We need the top closure of a cabinet's lift-off front panel. It bridges the opening between that panel and the fixed deck behind it, and comes away with the panel, which leaves forward and upward at 45 degrees.

Datums are the panel's front face and the deck's top. The panel is polypropylene, 10 mm thick, and ends 10 mm below the deck's top. The deck's front edge is upright and lies 38 mm behind the panel's face. Side panels stand 442 mm apart and rise 2 mm above the deck. The closure's top should be level with the deck.

Operators reach over its front edge to load wafers, and may set a loaded cassette of 1.2 kg on it, 143 mm long. Drips of deionized water and wiping with alcohol are normal. One per machine, 150 a year.

The ledge belongs to the panel, so it is made of the same polypropylene and hot-gas welded along the panel's top edge. It is a flat strip, routed from 10 mm plate, which brings its top level with the deck.

It measures 440 × 37.8 mm. That leaves 1 mm at each side panel and 0.2 mm at the deck. The rear edge only faces the deck: a lip under the deck would catch when the panel is lifted, and one over it would stand up from the level top.

Behind the panel the strip overhangs by 28 mm. A cassette at its rear edge gives 12 N × 28 mm = 336 N mm. Over the cassette's 143 mm the stress is 336 / (143 × 10² / 6) = 0.14 MPa, so no rib is needed.

The upper front edge is rounded to 4 mm, because forearms pass over it at every loading.

The model, in build123d:

```python
"""Panel ledge. The panel's front face is at y = -176; z = 0 is the strip's underside, 10 below the deck's top."""

from build123d import *

PP = 10
EDGE_R = 4
PANEL_Y = -176
PANEL_HALF = 220
DECK_FRONT = -138


def rect(x0, x1, y0, y1, r=0):
    return [(x0, y0, r), (x1, y0, r), (x1, y1, r), (x0, y1, r)]


def outline(corners):
    """A sketch through corners (x, y) or (x, y, radius)."""
    if sum(a[0] * b[1] - b[0] * a[1] for a, b in zip(corners, [*corners[1:], corners[0]])) < 0:
        corners = corners[::-1]
    with BuildSketch() as sketch:
        Polygon(*[c[:2] for c in corners], align=None)
        for x, y, r in [c for c in corners if len(c) > 2 and c[2]]:
            fillet(sketch.vertices().sort_by_distance((x, y, 0))[0], r)
    return sketch.sketch


def pad(corners, z0, z1, mode=Mode.ADD):
    extrude(Plane.XY.offset(z0) * outline(corners), amount=z1 - z0, mode=mode)


with BuildPart() as ledge:
    pad(rect(-PANEL_HALF, PANEL_HALF, PANEL_Y, DECK_FRONT - 0.2), 0, PP)
    fillet(ledge.edges().group_by(Axis.Z)[-1].sort_by(Axis.Y)[0], EDGE_R)

result = ledge.part
```
